This open tub holds the filter of a spa robot and carries its lid, hood and handle, in sun and chlorinated water; 30,000 a year. With x from the middle, y behind the rear axle and z above the floor, it is lowered onto a hull cover at z 80.6 over a pump tower spanning x ±38, y -37 to 39, and is held by 2.9 mm screws at (±41.5, -75.3) and 3.5 mm screws from below at (±82.5, 43); an 18-blade brush of 56 mm diameter turns about y -129.5, z 30, and feeds a 74 x 14.5 mm inlet centred at y -95.8. The lid's 3 mm pins lie at y -149, z 96.5, the hood is screwed on at (±62, -4, 114), and the handle at (±99.5, -4, 119) and (±98, 50, 155), where each rear point pulls up with 60 N; two foam floats each need a 4 mm peg at (±62, 34), and two corner trims each press a 3 mm peg into the floor from below at (±66, 47.5); lifted out, the tub must drain, but suction must draw no water through the drains.

A tub with this many seats is one job for injection moulding, in ASA for the sun. The walls are 2.2 mm and the floors 2 mm thick. The floor steps down from z 84 to 63 in front of the hull, so the filter can reach the inlet.

The floor's opening is 82 mm long because the tower leans: it must pass as the tub comes straight down over the last 45 mm. A collar round it stands on the hull cover.

Over the brush a curved lip hangs from the floor, 0.8 mm clear of the blades and 22° long. The blades are 20° apart, so one always closes the gap. A trough sunk in the floor would close it too, but would reach 14 mm below the front floor's top with no drain, and keep about 14 ml of water when the robot is lifted out level. So the floor runs on flat above the lip, and the hollow between them opens to the rear, where it drains into the inlet's duct. A slide in the mould forms the hollow and draws 12 mm to the rear; a solid lip would be up to 12 mm thick, and would sink and cool slowly.

The rear handle points lie about 12 mm outside the wall, where 60 N would bend a plain lug. Each hollow strut therefore stands on a lug with two gussets that lead the pull down the wall.

Two slots of 36 x 5.5 mm drain the front floor. Pegs beneath them are heat-staked over flaps that suction shuts. Side pins in the mould form the hinge holes, 2.96 mm wide, which grip the lid's pins.

CAD program (FreeCAD, mm):

```python
"""Body. The open tub round filter and pump; its flange carries lid and hood. Four pegs are heat-staked over the drain flaps."""

import math
import FreeCAD as App
import Part
from FreeCAD import Vector


def slope(angle):
    return math.tan(math.radians(angle))


def polar(centre, radius, angle):
    return centre[0] + radius * math.cos(math.radians(angle)), centre[1] + radius * math.sin(math.radians(angle))


WALL, THIN, RIB = 2.4, 2.0, 1.6
DRAFT, FINE_DRAFT = 1.0, 0.6
GAP = 0.3
PILOT, CLEAR, BOSS, WELL = 2.3, 3.3, 6.2, 6.4  # thread-forming screws ISO 7049 ST2.9
BIG_PILOT = 2.8
SIDES = (-1, 1)
FIN_R = 30
ROLLER = (-129.5, FIN_R)
RIM_Z = 78
RIM_FRONT = -74.5
LUG_OUT = 0.8
BODY_SCREW = (41.5, RIM_FRONT - LUG_OUT)
CORNER_SCREW = (82.5, 43)
ARM_X = 75.5
BRUSH_R = 28
INLET_WIDE, INLET_FRONT, INLET_REAR = 74, -103, -88.5
SHOE_R, SHOE_ARC, SHOE_X = BRUSH_R + 0.8, (38, 60), ARM_X - 0.5  # the shoe spans a blade's pitch, so the duct draws from the floor
DUCT_END_Y = -95
COVER_THICK = 2.6
TRIM_PEG = (66, 47.5)
SUMP_Z, SUMP_END, FLOOR_Z, SHELL = 63, -80, 84, 2.2
PLAN_Y, BELT_Z, BELT_SLOPE = -34, 95, 10
BELT_PLAN = (-144, 75, 92, 4, 6)  # front, rear, half width, fullness in front and behind
FOOT_PLAN = (-137, 51.5, 87.5, 4, 10)
LIP_HIGH = 2.5
HINGE = (-149, 96.5)
HINGE_X = 24
HINGE_WIDE = 8
HINGE_PIN = 3
HOOD_SCREW, HOOD_SCREW_Z = (62, -4), 114
TOWER_HOLE = (78.6, -39.4, 43)  # width, front, rear
FLOAT_PEG, FLOAT_PEG_D, FLOAT_PEG_HIGH = (HOOD_SCREW[0], 34), 4, 12
DRAIN = (28, -129.2)
DRAIN_SLOT = (36, 5.5)
DRAIN_FLAP_THICK = 1
DRAIN_PEGS = (-13, 13)
DRAIN_PEG_Y = -121.5
BOW_SCREW, BOW_LUG, STRUT, STRUT_Z = (99.5, -4), 3.6, (98, 50), 155
BRACE_WIDE, BRACE_ROOT, BRACE_LEAN = 13.6, 74, 31
VALVE_PEG_D = 3
STAKE_HEAD = (6, 1.2)
FAR = 400


def lean(depth, angle=DRAFT):
    return abs(depth) * slope(angle)


def level(z):
    return App.Placement(Vector(0, 0, z), App.Rotation())


def side(x):
    """The plane across the x axis, with its own x along y and its own y along z."""
    return App.Placement(Vector(x, 0, 0), App.Rotation(Vector(1, 1, 1), 120))


def both(*places):
    return [(s * x, *rest) for x, *rest in places for s in SIDES]


def belt_z(y):
    return BELT_Z + (y - BELT_PLAN[0]) * slope(BELT_SLOPE)


def belt(lift=0):
    return App.Placement(Vector(0, 0, belt_z(0) + lift), App.Rotation(Vector(1, 0, 0), BELT_SLOPE))


def half_space(plane):
    """A large block that stands on the plane."""
    return Part.makeBox(2 * FAR, 2 * FAR, FAR, Vector(-FAR, -FAR, 0)).transformed(plane.toMatrix())


COVER_Z = RIM_Z + COVER_THICK


def post(z, places, d, height, draft=DRAFT):
    """Drafted bosses or cored holes, d across at the tip; a negative height goes down."""
    root, tip = d / 2 + lean(height, draft), d / 2
    way = Vector(0, 0, math.copysign(1, height))
    if not draft:
        return [Part.makeCylinder(tip, abs(height), Vector(x, y, z), way) for x, y in places]
    return [Part.makeCone(root, tip, abs(height), Vector(x, y, z), way) for x, y in places]


def bore(z, places, d, depth, draft=0):
    return post(z, places, d, depth, draft)


def cross_bore(place, d):
    """A hole along x through everything, at that y and z."""
    return Part.makeCylinder(d / 2, FAR, Vector(-FAR / 2, *place), Vector(1, 0, 0))


def pilots(z, places, depth):
    """Holes for thread-forming screws; deep ones narrow toward their floor."""
    draft = FINE_DRAFT * (abs(depth) > 10)
    return bore(z, places, PILOT + 0.1 * bool(draft) - 2 * lean(depth, draft), depth, draft)


def staked_pegs(z, places, sheet, staked):
    """Pegs through a sheet of that thickness, with their heads as heat-staked or straight as moulded."""
    head_d, head_high = STAKE_HEAD if staked else (VALVE_PEG_D, STAKE_HEAD[1] * (STAKE_HEAD[0] / VALVE_PEG_D) ** 2)
    return post(z, places, VALVE_PEG_D, sheet, draft=0) + post(z + sheet, places, head_d, math.copysign(head_high, sheet), draft=0)


def rib(x, y, root, tip, draft=FINE_DRAFT):
    """A drafted rib or slot from height root to height tip, where it lies between the limits x and y."""
    (left, right), (front, rear) = sorted(x), sorted(y)
    rows = []
    for z, grow in ((root, lean(tip - root, draft)), (tip, 0)):
        a, b, c, d = left - grow, right + grow, front - grow, rear + grow
        rows.append(Part.makePolygon([Vector(a, c, z), Vector(b, c, z), Vector(b, d, z), Vector(a, d, z), Vector(a, c, z)]))
    return Part.makeLoft(rows, True, True)


def outline(points, plane):
    """A closed polygon; a third number rounds that corner."""
    corners = [plane.multVec(Vector(p[0], p[1], 0)) for p in points]
    turns = []
    for i, (corner, p) in enumerate(zip(corners, points)):
        if len(p) < 3:
            turns.append((corner, corner, corner))
            continue
        radius = p[2]
        back = (corners[i - 1] - corner).normalize()
        ahead = (corners[(i + 1) % len(corners)] - corner).normalize()
        angle = back.getAngle(ahead) / 2
        reach = radius / math.tan(angle)
        middle = corner + (back + ahead).normalize() * (radius / math.sin(angle) - radius)
        turns.append((corner + back * reach, middle, corner + ahead * reach))
    edges = []
    for (start, middle, end), following in zip(turns, turns[1:] + turns[:1]):
        if start != end:
            edges.append(Part.Arc(start, middle, end).toShape())
        edges.append(Part.makeLine(end, following[0]))
    return Part.Face(Part.Wire(edges))


def other_hand(piece):
    return piece.mirror(Vector(0, 0, 0), Vector(1, 0, 0))


def plan(front, rear, half, full_front, full_rear, height, inset=0, count=22):
    """A full oval seen from above; height gives z for each y."""
    def point(t):
        ahead = math.sin(t) < 0
        power, reach = (full_front, PLAN_Y - front - inset) if ahead else (full_rear, rear - PLAN_Y - inset)
        norm = (abs(math.cos(t)) ** power + abs(math.sin(t)) ** power) ** (-1 / power)
        y = PLAN_Y + reach * norm * math.sin(t)
        return Vector((half - inset) * norm * math.cos(t), y, height(y))

    steps = 2 * count + 4
    points = [point(2 * math.pi * k / steps + math.pi / 2) for k in range(steps)]
    curve = Part.BSplineCurve()
    curve.interpolate(Points=points, PeriodicFlag=True, Parameters=[float(k) for k in range(steps + 1)])
    return Part.Wire(curve.toShape())


def belt_plan(lift=0, inset=0):
    return plan(*BELT_PLAN, lambda y: belt_z(y) + lift, inset)


def tub(inset=0):
    """The body's outside, or with an inset what lies within it."""
    rows = [plan(*FOOT_PLAN, lambda y: SUMP_Z, inset), belt_plan(0 if inset else -1, WALL + inset)]
    if inset:
        rows.append(belt_plan(LIP_HIGH + 2, WALL + inset - 0.1))
    return Part.makeLoft(rows, True, True)


def step_block(rise=0):
    """The room that the hull takes under the body's floor."""
    section = outline([(SUMP_END - rise - 0.4, SUMP_Z - 1), (FAR, SUMP_Z - 1), (FAR, FLOOR_Z + rise), (SUMP_END - rise, FLOOR_Z + rise)], side(-FAR))
    return section.extrude(Vector(2 * FAR, 0, 0))


def body_room(inset):
    rise = inset * THIN / SHELL
    return tub(inset).cut(step_block(rise)).common(half_space(level(SUMP_Z + rise)))


BOW_SCREW_Z = belt_z(BOW_SCREW[1]) - 0.8
STRUT_FOOT = belt_z(STRUT[1]) - 0.8
BODY_SCREW_Z = COVER_Z + THIN


def hole_section(z, grow=0):
    x, front, rear, r = TOWER_HOLE[0] / 2 + grow, TOWER_HOLE[1] - grow, TOWER_HOLE[2] + grow, 5 + grow
    return outline([(-x, front, r), (x, front, r), (x, rear, r), (-x, rear, r)], level(z)).OuterWire


def hole_block(root, tip, grow=0):
    """The tower's hole from height root to height tip, where drafting makes it smaller."""
    return Part.makeLoft([hole_section(root, grow), hole_section(tip, grow - lean(tip - root))], True, True)


def strut_brace():
    """The lug under the handle's right strut, with two gussets that lead its pull down the body's wall."""
    (x, y), half = STRUT, BRACE_WIDE / 2
    slant = App.Placement(Vector(x + 1, y, STRUT_FOOT - 5), App.Rotation(Vector(0, 0, 1), Vector(-1, 0, slope(BRACE_LEAN))))
    gussets = []
    for s in SIDES:
        gusset = rib((BRACE_ROOT, x + 1), (y + s * (half - 0.7), y + s * (half - 0.7 - RIB)), STRUT_FOOT + 2, FLOOR_Z + 4)
        gussets.append(gusset.common(half_space(slant)))
    brace = outline([(BRACE_ROOT, y - half), (x + half, y - half, half - 0.5), (x + half, y + half, half - 0.5), (BRACE_ROOT, y + half)], level(STRUT_FOOT + 3)).extrude(Vector(0, 0, -8))
    brace = brace.common(half_space(belt(-4)))
    return brace.fuse(gussets).cut(half_space(belt(-0.2)))


def hinge_lug():
    """It stands on two gussets, and its nose stops the open lid."""
    (y, z), x = HINGE, HINGE_X + 1.5 * HINGE_WIDE + GAP
    plane, width = side(x - HINGE_WIDE / 2), Vector(HINGE_WIDE, 0, 0)
    lug = outline([(y - 4.4, z - 2.8), (y + 11.4, z - 21), (y + 8.8, z - 2.8)], plane).extrude(width)
    lug = lug.cut(rib((x - 1.4, x + 1.4), (y - 5, y + 13), z - 22, z - 2, DRAFT))
    nose = outline([(y - 8, z + 4.2), (y - 4, z - 4, 3), (y + 9.1, z - 6), (y + 8.8, z - 2.4), (y + 4, z - 2.4), (y + 3.6, z + 3, 2), (y - 4, z + 4.8)], plane).extrude(width)
    return lug.fuse(nose).removeSplitter()


def shoe(inset=0):
    """The lip under the body's floor that closes the duct over the brushes, or with an inset the hollow above it, which opens to the rear and drains."""
    (_, low), (front, _) = (polar(ROLLER, SHOE_R, angle) for angle in SHOE_ARC)
    lip = rib((inset - SHOE_X, SHOE_X - inset), (front + inset, INLET_FRONT - 0.3 + inset), SUMP_Z + (0 if inset else 1), low + 1.5 * inset)
    return lip.cut(cross_bore(ROLLER, 2 * (SHOE_R + inset)))


def drain_slot(x, y):
    r = DRAIN_SLOT[1] / 2
    run = DRAIN_SLOT[0] / 2 - r
    a, b = Vector(x - run, y - r, SUMP_Z), Vector(x + run, y - r, SUMP_Z)
    c, d = Vector(x + run, y + r, SUMP_Z), Vector(x - run, y + r, SUMP_Z)
    wire = Part.Wire([
        Part.makeLine(a, b),
        Part.Arc(b, Vector(x + run + r, y, SUMP_Z), c).toShape(),
        Part.makeLine(c, d),
        Part.Arc(d, Vector(x - run - r, y, SUMP_Z), a).toShape(),
    ])
    return Part.Face(wire).extrude(Vector(0, 0, THIN))


staked = True

floor, sump, half = FLOOR_Z + THIN, SUMP_Z + THIN, INLET_WIDE / 2
corner_bosses = post(FLOOR_Z, both(CORNER_SCREW), 7, 11.5)
brace = strut_brace()
body = tub().cut(step_block())
body = body.fuse([brace, other_hand(brace)])
body = body.fuse(post(FLOOR_Z + 10, both(CORNER_SCREW), 7.2, -10))
body = body.fuse(Part.Face(belt_plan(-WALL)).extrude(Vector(0, 0, WALL)))
body = body.fuse(Part.Face(belt_plan(-1, SHELL + 0.9)).extrude(Vector(0, 0, 1 + LIP_HIGH))).removeSplitter()
body = body.cut(body_room(SHELL).cut(corner_bosses))

# throat with its spigot for the filter, the shoe with the duct's end walls, and two drains
body = body.fuse(rib((-half - RIB, half + RIB), (INLET_FRONT - RIB, INLET_REAR + RIB), sump - 1, sump + 3))
body = body.fuse(shoe())
for s in SIDES:
    body = body.fuse(rib((s * (SHOE_X - RIB), s * (SHOE_X - 0.1)), (INLET_FRONT - 1, DUCT_END_Y - 0.6), SUMP_Z + 1, 52))
body = body.cut(shoe(THIN))
body = body.cut(rib((-half, half), (INLET_FRONT, INLET_REAR), sump + 3, SUMP_Z))
body = body.cut([drain_slot(x, y) for x, y in both(DRAIN)])
body = body.fuse(staked_pegs(SUMP_Z, both(*[(DRAIN[0] + x, DRAIN_PEG_Y) for x in DRAIN_PEGS]), -DRAIN_FLAP_THICK, staked))

# collar that stands on the hull cover round the tower
body = body.fuse(hole_block(FLOOR_Z + 1, COVER_Z, THIN))
body = body.cut(hole_block(floor, COVER_Z))

# screw seats
body = body.fuse(post(FLOOR_Z + 1, both(BODY_SCREW), WELL + 2 * THIN, COVER_Z - FLOOR_Z - 1))
body = body.cut(bore(floor, both(BODY_SCREW), WELL, BODY_SCREW_Z - floor, DRAFT))
body = body.cut(bore(COVER_Z, both(BODY_SCREW), CLEAR, THIN))
body = body.cut(bore(FLOOR_Z, both(CORNER_SCREW), BIG_PILOT, 9.5))
body = body.cut(bore(FLOOR_Z, both(TRIM_PEG), 2.92, THIN))
body = body.fuse(post(floor - 1, both(HOOD_SCREW), BOSS, HOOD_SCREW_Z + 1 - floor, draft=FINE_DRAFT))
body = body.cut(pilots(HOOD_SCREW_Z, both(HOOD_SCREW), floor + 2 - HOOD_SCREW_Z))
body = body.fuse(post(floor, both(FLOAT_PEG), FLOAT_PEG_D, FLOAT_PEG_HIGH))

# lugs and struts for the handle
(x, y), root, r = BOW_SCREW, BELT_PLAN[2] - 3, 4.5
for s in SIDES:
    lug = outline([(s * root, y - r), (s * (x + r), y - r, r - 0.5), (s * (x + r), y + r, r - 0.5), (s * root, y + r + 3)], level(BOW_SCREW_Z))
    body = body.fuse(lug.extrude(Vector(0, 0, -BOW_LUG)))
body = body.fuse(post(STRUT_FOOT - 1, both(STRUT), WELL + 2 * THIN, STRUT_Z + 1 - STRUT_FOOT, draft=FINE_DRAFT))
body = body.cut(bore(STRUT_FOOT - 5, both(STRUT), WELL, STRUT_Z - THIN + 5 - STRUT_FOOT, FINE_DRAFT))
body = body.cut(bore(STRUT_Z, both(STRUT), CLEAR, -THIN))
body = body.cut(bore(BOW_SCREW_Z, both(BOW_SCREW), CLEAR, -BOW_LUG))
hinge = hinge_lug()
body = body.fuse([hinge, other_hand(hinge)])
body = body.cut(cross_bore(HINGE, HINGE_PIN - 0.04))

result = body.removeSplitter()
Part.show(result)
```
